Spatter from the welding side must not land on the ball guide of our robot rail. I need a shield for each 2 m module, 1,800 a year.

Datum: z = 0 on the foot plates' top, y = 0 on the guide's centreline, y positive towards the work. The guide's top is at z = 249. Its moving blocks reach z = 268, and the saddles above them reach y = 55, from z = 268 to 409. A moving sensor plate has its inner face at y = 105 and its lower edge at z = 284. Screw tips stand 4 mm out of that face at z = 300. The carriage's deck lies over the slot, with its underside at z = 408. The shield has to pass between saddles and sensor plate.

It stands on the foot plates, 160 wide, at 500 mm either side of the module's middle. Small steel trip pieces, 10 thick, get welded to some shields' outer faces, just under the sensor plate's lower edge. The module's end faces are milled after the shield is on, so keep at least 2 mm back from them.

The room is a 50 mm slot between moving parts, so I put a thin upright wall in it. Its outer face is at y = 95, 10 mm from the sensor plate. The top edge turns inward as a flange to y = 65, which leaves 10 mm to the saddles. The flange stiffens the long free edge and covers part of the gap beside the guide.

The shield is 395 mm high, 127 above the blocks and 13 under the deck, so spatter flying level hits steel and not the guide or its wipers.

Falling spatter sets that height. With a shield 293 mm high, the flange's inner edge would be only 44 mm above the guide's top and 80 from the far edge of that top, so spatter that comes down steeper than 29° would pass over it and land on the guide. At 395 mm the shield stops spatter up to 61°. The sensor's screw tips pass the wall at 6 mm. No fixed wall stops what falls steeper, as the saddles need the room over the guide; for that the guide needs a cover of its own. I've asked the rail's designer for a stainless steel band, 60 mm wide and 0.5 thick, stretched over the guide from end to end of the rail. It passes over the blocks through a groove in each saddle's foot, 64 wide and 10 deep. Until the band is there, spatter steeper than 61° still lands on the guide, and the need isn't met.

S235 plate, 5 mm thick, is laser-cut and bent once with a 5 mm inside radius. It takes the fillet welds to the feet and to the trip pieces. The outer face stays flat up to z = 385 for those, but they must sit below z = 284, where the sensor plate begins.

A length of 1,994 mm stands 3 mm back from each end face, clear of the milling cutter. There are no holes, since welding holds it.

CAD program (FreeCAD, mm):

```python
"""Rail shield. z = 0 is the foot plates' top. y = 0 is the outer face and y points away from the work, so the brief's y is 95 less this y."""

import math
import FreeCAD as App
import Part
from FreeCAD import Vector


def polar(radius, angle, centre=(0, 0)):
    return centre[0] + radius * math.cos(math.radians(angle)), centre[1] + radius * math.sin(math.radians(angle))


MODULE = 2000
TRACK_LENGTH = MODULE - 6  # tracks and shields stand back from the end faces
SHIELD = (TRACK_LENGTH, 395, 30, 5)  # length, height, flange, sheet; the top lies 13 under the deck

length, height, flange, t = SHIELD
centre = (2 * t, height - 2 * t)


def spot(y, z):
    return Vector(-length / 2, y, z)


# the bent sheet's section, from the foot up the inner face and back down the outer face
edges = [
    Part.LineSegment(spot(0, 0), spot(t, 0)).toShape(),
    Part.LineSegment(spot(t, 0), spot(t, height - 2 * t)).toShape(),
    Part.Arc(spot(t, height - 2 * t), spot(*polar(t, 135, centre)), spot(2 * t, height - t)).toShape(),
    Part.LineSegment(spot(2 * t, height - t), spot(flange, height - t)).toShape(),
    Part.LineSegment(spot(flange, height - t), spot(flange, height)).toShape(),
    Part.LineSegment(spot(flange, height), spot(2 * t, height)).toShape(),
    Part.Arc(spot(2 * t, height), spot(*polar(2 * t, 135, centre)), spot(0, height - 2 * t)).toShape(),
    Part.LineSegment(spot(0, height - 2 * t), spot(0, 0)).toShape(),
]

result = Part.Face(Part.Wire(edges)).extrude(Vector(length, 0, 0))
Part.show(result)
```
